On a robot's cast base, a 50 mm thick stop lever stands up through a slot, and the slot's machined rim needs protection from dropped tools and scrap. The rim is a flat face of about 209 × 134 mm with the slot, 138 × 52 mm, in its middle. The lever pivots 67 mm below this face and leans 22° either way; 3 mm above the face its flanks then reach 70 mm from the middle. The guard must never touch the lever, since the base itself has to take the stopping force. It sits in oil mist and is washed down; 300 are needed a year.

The guard carries no load, so a flat plate is enough: 3 mm S235, laser-cut, tumbled to take off the burr, and painted black. No bend is needed, because the rim is flat.

The window sets the part. At 148 × 54 mm it leaves 2 mm on each side of the lever's thickness and about 4 mm at each end when the lever leans fully. The lever therefore stops against the casting, never against the thin sheet.

The outside is 190 × 120 mm, which keeps the plate inside the machined face all round. That leaves strips 21 mm wide at the ends and 33 mm along the sides. Four 6.6 mm holes for M6 screws sit near the corners, 160 × 90 mm apart and 15 mm from each edge, clear of the slot. The outer corners are rounded to 8 mm.

The part in build123d (millimetres):

```python
"""Lever guard. x = y = 0 is the robot's turning axis, so the slot's middle lies at y = 325; the underside, z = 0, rests on the rim."""

import math
from collections import namedtuple
from build123d import *

LEAD = 1
PAD_R = 25
CLEAR = {3: 3.4, 6: 6.6, 8: 9, 10: 11, 12: 13.5, 16: 17.5, 20: 22, 24: 25}


def polar(radius, angle, centre=(0, 0)):
    return centre[0] + radius * math.cos(math.radians(angle)), centre[1] + radius * math.sin(math.radians(angle))


LEVER_Y = 325
LEVER_T = 50
GUARD, GUARD_SCREWS = (190, 120), [(x, LEVER_Y + y) for x in (-80, 80) for y in (-45, 45)]


def rounded(corners):
    """The polygon through (u, v) or (u, v, radius)."""
    out = []
    for before, corner, after in zip([corners[-1], *corners], corners, [*corners[1:], corners[0]]):
        if len(corner) < 3:
            out.append((tuple(corner),))
            continue
        here = Vector(corner[:2])
        a, b = (Vector(before[:2]) - here).normalized(), (Vector(after[:2]) - here).normalized()
        half, r = math.acos(a.dot(b)) / 2, corner[2]
        points = (here + a * (r / math.tan(half)), here + (a + b).normalized() * (r / math.sin(half) - r), here + b * (r / math.tan(half)))
        out.append(tuple((p.X, p.Y) for p in points))
    return out


def belt(circles, grow=0.0):
    """The line that runs anticlockwise round circles (u, v, radius); a negative radius is a hollow."""
    ways = []
    for (u, v, r), (u2, v2, r2) in zip(circles, [*circles[1:], circles[0]]):
        ways.append(math.degrees(math.atan2(v2 - v, u2 - u) + math.asin((r - r2) / math.hypot(u2 - u, v2 - v))))
    out = []
    for (u, v, r), come, go in zip(circles, [ways[-1], *ways], ways):
        sweep = (go - come) % 360 if r > 0 else -((come - go) % 360)
        out.append(tuple(polar(r + grow, come - 90 + sweep * k / 2, (u, v)) for k in range(3)))
    return out


def oblong(u0, u1, v0, v1, r):
    return belt([(u0 + r, v0 + r, r), (u1 - r, v0 + r, r), (u1 - r, v1 - r, r), (u0 + r, v1 - r, r)])


def patch(at, size, r):
    return oblong(at[0] - size[0] / 2, at[0] + size[0] / 2, at[1] - size[1] / 2, at[1] + size[1] / 2, r)


def point(axis, spot, level):
    return {"x": (level, *spot), "y": (spot[0], level, spot[1]), "z": (*spot, level)}[axis[-1]]


def heading(way):
    return Vector(point(way, (0, 0), -1 if way[0] == "-" else 1))


def wire(outline, axis="z", level=0.0):
    edges = []
    for corner, after in zip(outline, [*outline[1:], outline[0]]):
        if len(corner) == 3:
            edges.append(Edge.make_three_point_arc(*(point(axis, p, level) for p in corner)))
        if math.dist(corner[-1], after[0]) > 1e-6:
            edges.append(Edge.make_line(point(axis, corner[-1], level), point(axis, after[0], level)))
    return Wire(edges)


def slab(axis, outline, start, end, edge=0.0, draft=0.0):
    """The outline, from start to end along the axis; it narrows by the draft, and its far edge is rounded."""
    face = Face(wire(outline))
    face = face if face.normal_at().Z > 0 else -face
    height = abs(end - start)
    with BuildPart() as block:
        extrude(face, height, dir=(0, 0, 1), taper=draft)
        if edge:
            fillet(block.faces().sort_by(Axis.Z)[-1].edges(), edge)
    plane = {"x": Plane.YZ, "y": Plane.XZ, "z": Plane.XY}[axis]
    solid = block.part.solid()
    if (end > start) == (axis == "y"):
        solid = solid.mirror(Plane.XY)
    return solid.moved(Pos(point(axis, (0, 0), start)) * plane.location)


def turned(profile, axis="z", at=(0, 0)):
    """The profile (radius, level) or (radius, level, corner), revolved about the axis through at."""
    solid = Solid.revolve(Face(wire(rounded(profile), "y")), 360, Axis.Z)
    return solid.moved(Pos(point(axis, at, 0)) * {"x": Rot(0, 90, 0) * Rot(0, 0, 30), "y": Rot(-90, 0, 0) * Rot(0, 0, 30), "z": Rot(0, 0, 0)}[axis])


def boss(axis, at, d, start, end, edge=0.0, draft=0.0):
    r = d / 2 - abs(end - start) * math.tan(math.radians(draft))
    return turned([(0, start), (d / 2, start), (r, end, edge) if edge else (r, end), (0, end)], axis, at)


def cast_on(*solids, blend=0.0):
    """Adds solids to the open part, with a foundry fillet where they meet it."""
    add(list(solids))
    if blend:
        fillet(edges(Select.NEW), blend)


def cut_away(*solids):
    add(list(solids), mode=Mode.SUBTRACT)


def drill_of(cut):
    """Diameter and full depth of the drill that opens a hole."""
    return {"tap": (round(cut.size - cut.raw + 0.01, 1), cut.depth + 2 * cut.raw), "ream": (cut.size - 0.3, cut.depth + 1), "drill": (cut.size, cut.depth)}[cut.kind]


def place_of(cut, spot):
    return Plane(point(cut.way, spot, cut.level), z_dir=heading(cut.way)) if isinstance(cut.way, str) else cut.way * Pos(*spot, cut.level)


def machine(cuts):
    """Takes the machined features out of the open part."""
    for kinds in (("face", "pad", "rim"), ("seat", "slot"), ("drill", "ream", "tap")):
        tools = []
        for cut in (c for c in cuts if c.kind in kinds):
            if cut.kind in ("pad", "rim"):
                top = cut.level + sum(heading(cut.way)) * (cut.depth + 1)
                tools += [slab(cut.way[1], patch(spot, cut.size, PAD_R) if cut.kind == "pad" else belt(cut.size, 3), cut.level, top) for spot in cut.spots]
                continue
            r = cut.size / 2
            if cut.kind == "slot":
                tools += [slab(cut.way[1], belt([(*spot, r) for spot in cut.spots]), cut.level - cut.depth, cut.level + 1)]
                continue
            if cut.kind == "face":
                profile = [(0, 0), (r, 0), (r, cut.depth + 1), (0, cut.depth + 1)]
            elif cut.kind == "seat":
                profile = [(0, -cut.depth), (r, -cut.depth), (r, -LEAD), (r + LEAD, 0), (0, 0)]
            else:
                d, deep = drill_of(cut)
                below = [(d / 2, -deep), (d / 2, -cut.depth)] if deep > cut.depth else []
                profile = [(0, -deep - d / 2 * math.tan(math.radians(20))), *below, (r, -cut.depth), (r, 0), (0, 0)]
            tool = turned(profile)
            tools += [tool.moved(Location(place_of(cut, spot))) for spot in cut.spots]
        if tools:
            cut_away(*tools)


def collar(bore, outside, start, end):
    return turned([(bore / 2, start), (outside / 2, start), (outside / 2, end), (bore / 2, end)])


Sheet = namedtuple("Sheet", "outline holes windows thickness cuts flange", defaults=((), None))
BEND_R = 4
LEVER_GUARD = Sheet(patch((0, LEVER_Y), GUARD, 8), [(CLEAR[6], GUARD_SCREWS)], [patch((0, LEVER_Y), (148, LEVER_T + 4), 3)], 3)
sheet = LEVER_GUARD

t = sheet.thickness
with BuildPart() as piece:
    add(slab("z", rounded(sheet.outline) if sheet.flange else sheet.outline, 0, t))
    if sheet.flange:
        outline, holes = sheet.flange
        bend = collar(2 * BEND_R, 2 * (BEND_R + t), outline[0][0], outline[-1][0]).moved(Pos(0, 0, t + BEND_R) * Rot(-90, 0, 0))
        cast_on(bend & slab("y", rounded([(-20, 0), (0, 0), (0, t + BEND_R), (-20, t + BEND_R)]), -200, 200), slab("x", rounded(outline), -BEND_R - t, -BEND_R))
        cut_away(*(boss("x", at, d, -20, 0) for d, spots in holes for at in spots))
    if sheet.holes:
        cut_away(*(boss("z", at, d, -1, t + 1) for d, spots in sheet.holes for at in spots), *(slab("z", window, -1, t + 1) for window in sheet.windows))
    machine(sheet.cuts)

result = piece.part
```
